- Job: cover a motor's encoder against jets of water and let its lead out.
- Datum: the plate it sits on, z = 0, positive rearward; angles seen from the rear.
- Plate: 80 mm square, with a groove 14 x 14 along each corner that keeps the way to the motor's mounting screws clear; spigot 68.97 across and 4.5 high with an O-ring; M3 threads, 6 deep, on an 84 circle at 31.5 degrees and every 90.
- Four screw heads, 7 across, stand 1 mm proud of the plate on the same circle at 58.5 degrees and every 90.
- Encoder board: 42 square, back at z = 16.3; its screw heads, 5 across on a 47 circle, reach z = 18.4.
- Lead: 5.5 jacket, in a rubber bush 9 across and 4.7 long. A plate 23.6 x 12.4 with two M2.5 screws, 17 apart, presses the bush in.
- The lead leaves at the top and runs forward over the motor; its outlet may rise 20 mm over the side.
- Room behind the plate: 40 mm.
- Yearly need: 10,000.

A thin closed cup with an odd-shaped outlet suits die casting; a slide forms the outlet pad. It is turned only at the joint: the front face and the 69 mm bore that closes on the O-ring.

The back wall is 2.5 mm. A low round boss on the back, 2 mm high, deepens the hollow only where the board's screws need it, and leaves 1.1 mm over their heads. Cores hollow out the corner lobes so that they do not stay thick.

The pad's top leans 15 degrees forward, so the lead sets off over the motor instead of straight up. Its 9 mm bore is 4 mm deep, which leaves the bush 0.7 mm proud for the clamp plate to squeeze. Behind it a cast hole, widened by a 6 mm drill, leads on to the inside.

Shallow pockets, 2 mm deep in the front face, clear the plate's screw heads. The cover's own screws seat 4 mm above the joint, in open reliefs.

CAD program (FreeCAD, mm):

```python
"""Encoder cover.

z runs rearward from the motor's mounting face: the plate that the cover sits on, the brief's z = 0, lies at z = 135 here.
"""

import math
import FreeCAD as App
import Part
from FreeCAD import Vector

FRAME = 80
HALF = FRAME / 2
GROOVE_WALL, GROOVE_R = 26, 7.5  # corner grooves, which clear the mounting screws
COVER_EDGE_R = 3
PLATE_END = 135
COVER_END = 155
BOSS_END = 157
BOSS_D, BOSS_TOP_D, BOSS_BLEND = 64, 60, 2
TIE_PCD = 84
COVER_ANGLE = 31.5
RELIEF_SIDE, RELIEF_FLOOR, RELIEF_R = 16.5, 30.4, 5  # room for the rear screw heads
TIE_ROOM = 137
COVER_SEAT = 139
STOCK, DRAFT, CORE_DRAFT, ROOT_R = 0.5, 1.5, 3, 0.8  # die castings: machining stock, outer and inner draft, inside corners
COVER_DRAFT, COVER_WALL = 1.1, 2.5
LOBE_PCD, LOBE_ANGLE, LOBE_D = 79, 60, 5.4
CLEAR = {2.5: 2.9, 3: 3.4, 4: 4.5}  # clearance holes
TAP_DRILL = {2.5: 2.05, 3: 2.5, 4: 3.3, 5: 4.2}
COVER_BORE = 69
SPIGOT_H = 4.5
PAD_W, PAD_L, PAD_TILT, PAD_Y, PAD_Z, PAD_BACK = 24, 12.4, 15, 44.2, 145.6, 20
CLAMP_SCREWS = 17
CLAMP_THREAD = 6
CLAMP_DRILL = 8
GLAND_D, GLAND_DEEP, GLAND_HOLE, GLAND_CORE, GLAND_THROUGH = 9, 4, 6, 7.4, 13
PAD = App.Placement(Vector(0, PAD_Y, PAD_Z), App.Rotation(Vector(1, 0, 0), -90 - PAD_TILT))
XZ = App.Placement(Vector(0, 0, 0), App.Rotation(Vector(1, 0, 0), 90))


def tan(degrees):
    return math.tan(math.radians(degrees))


def polar(r, degrees):
    return r * math.cos(math.radians(degrees)), r * math.sin(math.radians(degrees))


def circle_of(d, count, start=0):
    return [polar(d / 2, start + 360 * i / count) for i in range(count)]


def level(z):
    """The XY plane at the height z."""
    return App.Placement(Vector(0, 0, z), App.Rotation())


def shape(points, plane=XZ):
    """A closed outline; on the XZ plane it is a half section (r, z) to revolve. A third number rounds that corner."""
    corners = [plane.multVec(Vector(p[0], p[1], 0)) for p in points]
    count = len(points)
    stops = []
    for i, p in enumerate(points):
        corner = corners[i]
        if len(p) == 3:
            radius = p[2]
            u = (corners[i - 1] - corner).normalize()
            v = (corners[(i + 1) % count] - corner).normalize()
            half = u.getAngle(v) / 2
            reach = radius / math.tan(half)
            middle = corner + (u + v).normalize() * (radius / math.sin(half) - radius)
            stops.append((corner + u * reach, middle, corner + v * reach))
        else:
            stops.append((corner, None, corner))
    edges = []
    for i, (start, middle, end) in enumerate(stops):
        if middle is not None:
            edges.append(Part.Arc(start, middle, end).toShape())
        edges.append(Part.LineSegment(end, stops[(i + 1) % count][0]).toShape())
    return Part.Wire(edges)


def turned(points):
    """A half section (r, z) revolved about the z axis."""
    return Part.Face(shape(points)).revolve(Vector(0, 0, 0), Vector(0, 0, 1), 360)


def drafted(first, last):
    """The solid between an outline and its offset on another level, with flat walls and conical corners."""
    faces = [Part.Face(first), Part.Face(last)]
    for a, b in zip(first.Edges, last.Edges):
        a0, a1 = a.valueAt(a.FirstParameter), a.valueAt(a.LastParameter)
        b0, b1 = b.valueAt(b.FirstParameter), b.valueAt(b.LastParameter)
        if isinstance(a.Curve, Part.Circle):
            faces.append(Part.makeLine(a0, b0).revolve(a.Curve.Center, a.Curve.Axis, 90))
        else:
            faces.append(Part.Face(Part.makePolygon([a0, a1, b1, b0, a0])))
    return Part.makeSolid(Part.makeShell(faces))


def cone(d, z0, z1, draft=0, at=(0, 0)):
    """A round of diameter d at z0 that narrows toward z1 by its draft."""
    high, base, axis = abs(z1 - z0), Vector(at[0], at[1], z0), Vector(0, 0, z1 - z0)
    if draft:
        return Part.makeCone(d / 2, d / 2 - high * tan(draft), high, base, axis)
    return Part.makeCylinder(d / 2, high, base, axis)


def rounds_at(solid, z):
    """The full circles on the level z."""
    return [e for e in solid.Edges if isinstance(e.Curve, Part.Circle) and e.isClosed() and abs(e.Curve.Center.z - z) < 0.01]


def tapped(size, thread, drill):
    """A blind tapped hole from z = 0 down, with the drill's point."""
    core = TAP_DRILL[size] / 2
    return turned([(0, 0), (size / 2, 0), (size / 2, -thread), (core, -thread), (core, -drill), (0, -drill - 0.6 * core)])


def frame_outline(edge_r, z, inset=0):
    half, wall = HALF - inset, GROOVE_WALL - inset
    corner = [(half, wall, edge_r - inset), (wall, wall, GROOVE_R + inset), (wall, half, edge_r - inset)]
    points = []
    for _ in range(4):
        points += corner
        corner = [(-y, x, r) for x, y, r in corner]
    return shape(points, level(z))


def reliefs(for_ties, z0, z1):
    """Room for one pinwheel of screw heads: its floor lies at z0 and it opens toward z1."""
    size = 16
    middle = (RELIEF_SIDE + size / 2, RELIEF_FLOOR + size / 2)
    x, y = middle if for_ties else middle[::-1]
    grow = abs(z1 - z0) * tan(CORE_DRAFT if for_ties else DRAFT)
    outlines = []
    for z, more in ((z0, 0), (z1, grow)):
        h, r = size / 2 + more, RELIEF_R + more
        outlines.append(shape([(x - h, y - h, r), (x + h, y - h, r), (x + h, y + h, r), (x - h, y + h, r)], level(z)))
    room = drafted(*outlines)
    return [room.rotated(Vector(0, 0, 0), Vector(0, 0, 1), 90 * i) for i in range(4)]


def cover_room():
    """The hollow of the cover as cast."""
    r, mouth, ceiling = COVER_BORE / 2 - STOCK, PLATE_END - STOCK, COVER_END - COVER_WALL
    room = [turned([(0, mouth), (r, mouth), (r - (ceiling - mouth) * tan(2.5), ceiling, 1.2), (BOSS_D / 2 - 1, ceiling),
                    (BOSS_TOP_D / 2 - 1, BOSS_END - COVER_WALL, 1.5), (0, BOSS_END - COVER_WALL)])]
    for place in circle_of(LOBE_PCD, 4, LOBE_ANGLE):  # cores that keep the corner lobes thin
        room.append(cone(LOBE_D, mouth, ceiling, 2.5, place))
    return room


def encoder_pad():
    """The outlet pad on the cover: its top leans forward, its back slopes down to the rear edge."""
    front, back = [PAD.multVec(Vector(0, side * PAD_L / 2, 0)) for side in (1, -1)]
    foot = HALF - 1
    side_plane = App.Placement(Vector(-PAD_W, 0, 0), App.Rotation(Vector(1, 1, 1), 120))
    profile = shape([(foot, front.z - (front.y - foot) * tan(CORE_DRAFT)), (front.y, front.z), (back.y, back.z),
                     (foot, back.z + (back.y - foot) * tan(PAD_BACK))], side_plane)
    pad = Part.Face(profile).extrude(Vector(2 * PAD_W, 0, 0))
    top = PAD_W / 2 - (back.y - HALF) * tan(2)
    plan = shape([(-PAD_W / 2, foot), (PAD_W / 2, foot), (top, back.y + 1), (-top, back.y + 1)], level(PAD_Z - PAD_L))
    return pad.common(Part.Face(plan).extrude(Vector(0, 0, 2 * PAD_L)))


def lead_core():
    """The pin that cores the pad for the encoder lead."""
    length = GLAND_THROUGH + 2
    return Part.makeCone(GLAND_CORE / 2, GLAND_CORE / 2 - length * tan(2.5), length,
                         Vector(0, PAD_Y + 2, PAD_Z + 0.7), Vector(0, -1, 0))


def pad_roots(solid):
    """The edges where the encoder pad meets the cover's wall."""
    return [e for e in solid.Edges
            if e.BoundBox.YMin > HALF - 1 and e.BoundBox.YMax < HALF
            and abs(e.CenterOfMass.x) < PAD_W / 2 + 0.1
            and COVER_SEAT + 0.1 < e.CenterOfMass.z < COVER_END - 0.5]


def cover_casting():
    parting = PLATE_END - STOCK
    inset = (COVER_END - parting) * tan(COVER_DRAFT)
    casting = drafted(frame_outline(COVER_EDGE_R, parting), frame_outline(COVER_EDGE_R, COVER_END, inset))
    casting = casting.fuse(cone(BOSS_D, COVER_END, BOSS_END, 45)).removeSplitter()
    casting = casting.makeFillet(BOSS_BLEND, rounds_at(casting, COVER_END) + rounds_at(casting, BOSS_END))
    casting = casting.cut(reliefs(False, COVER_SEAT, COVER_END))
    casting = casting.cut(reliefs(True, TIE_ROOM, parting))
    casting = casting.fuse(encoder_pad()).removeSplitter()
    casting = casting.makeFillet(ROOT_R, pad_roots(casting))
    return casting.cut(cover_room()).cut(lead_core())


def cover_bore():
    r, end = COVER_BORE / 2, PLATE_END + SPIGOT_H + 0.5
    return [(r + 0.4, PLATE_END), (r, PLATE_END + 0.9), (r, end), (r - 1.2, end + 1.2)]


cover = cover_casting()
cover = cover.cut(turned([(0, 0), (FRAME, 0), (FRAME, PLATE_END), *cover_bore(), (0, cover_bore()[-1][1])]))
for at in circle_of(TIE_PCD, 4, COVER_ANGLE):
    cover = cover.cut(cone(CLEAR[3], PLATE_END, COVER_SEAT, at=at))
cover = cover.cut(cone(GLAND_D, -GLAND_DEEP, 1).transformed(PAD.toMatrix()))
cover = cover.cut(cone(GLAND_HOLE, -GLAND_THROUGH, 0).transformed(PAD.toMatrix()))
for side in (-1, 1):
    place = PAD * App.Placement(Vector(side * CLAMP_SCREWS / 2, 0, 0), App.Rotation())
    cover = cover.cut(tapped(2.5, CLAMP_THREAD, CLAMP_DRILL).transformed(place.toMatrix()))

result = cover.removeSplitter()
Part.show(result)
```
